One end of a tilting drum's hollow shaft runs in a thin sheet-metal post. A carrier must hold the shaft's bush and seal there.

Datum: the post wall's outer face on the shaft's axis; positive toward the drum.
- The wall is 2 mm sheet with a 42.2 mm hole.
- The shaft is 30 mm in diameter under the seal, down to +3. From +2 on, under the bush, it is 29.75 mm, which leaves play for a pressed-in plastic bush. It ends at -11. Hoses leave it and bend away at once, so the space beyond -11 must stay free.
- A 38 mm collar on the shaft begins at +12 and must not rub.
- Bought bush: 30 x 34 x 10. Bought lip seal: 30 x 47 x 7, on the drum's side of the bush. Both are fitted from the drum's side.
- Radial load up to 400 N; 135° of slow tilting at 3 rpm.
- Spray and grease on the drum's side; the post's inside stays dry.
- 300 a year.

Bush and seal must share one axis, or the lip will leak on one side. One ring therefore carries both, and their seats are turned in one chucking from hollow bar. Stainless 304 can be welded to the post and withstands the spray.

A 42 mm spigot, 10 mm long, centres the ring in the wall. A shoulder of 53 mm rests on the sheet for welding. The ring stands 10 mm toward the drum, which leaves 2 mm to the shaft's collar.

The seal's seat is 47 mm wide and 8 mm deep, with 3 mm of metal round it. Behind it is the 34 mm seat for the bush, ending at a 1 mm lip with a 32 mm bore. The bush passes through the seal's seat, so both go in from the drum's side. Chamfers lead them in.

At 400 N the bush carries 400 / (30 x 10) = 1.3 MPa, which is light for a plastic bush.

CAD program (build123d, mm):

```python
"""Post seal ring."""

from build123d import *

PLATE = 3
SEAM = 0.5
RIGHT_JOURNAL = 30
SEAL_RING_L = 10
SEAL_RING_BACK = 2
SMALL_SEAL = 47
POST_BUSH, POST_SPIGOT = (34, 10), (42, 10)  # diameter and length; one ring carries the bush and its seal


def outline(points):
    with BuildSketch() as sketch:
        Polygon(*points, align=None)
    return sketch.sketch


def turn(points, place=Pos(), mode=Mode.ADD):
    """Revolves a section of (radius, height) points about z of the place."""
    revolve((place * Rot(90, 0, 0) * outline(points)).faces(), Axis(place), mode=mode)


POST_RING_R, BUSH_AT = SMALL_SEAL / 2 + PLATE, 1 - POST_SPIGOT[1]
POST_RING_OUTSIDE = [(POST_RING_R - SEAM, SEAL_RING_L), (POST_RING_R, SEAL_RING_L - SEAM), (POST_RING_R, 0), (POST_SPIGOT[0] / 2, 0), (POST_SPIGOT[0] / 2, SEAM - POST_SPIGOT[1]), (POST_SPIGOT[0] / 2 - SEAM, -POST_SPIGOT[1])]
POST_RING_INSIDE = [(SMALL_SEAL / 2 + SEAM, SEAL_RING_L), (SMALL_SEAL / 2, SEAL_RING_L - 1), (SMALL_SEAL / 2, SEAL_RING_BACK), (POST_BUSH[0] / 2 + SEAM, SEAL_RING_BACK), (POST_BUSH[0] / 2, SEAL_RING_BACK - 1),
                    (POST_BUSH[0] / 2, BUSH_AT), (RIGHT_JOURNAL / 2 + 1, BUSH_AT), (RIGHT_JOURNAL / 2 + 1, -POST_SPIGOT[1])]

with BuildPart() as ring:
    turn(POST_RING_OUTSIDE[::-1] + POST_RING_INSIDE)

result = ring.part
```
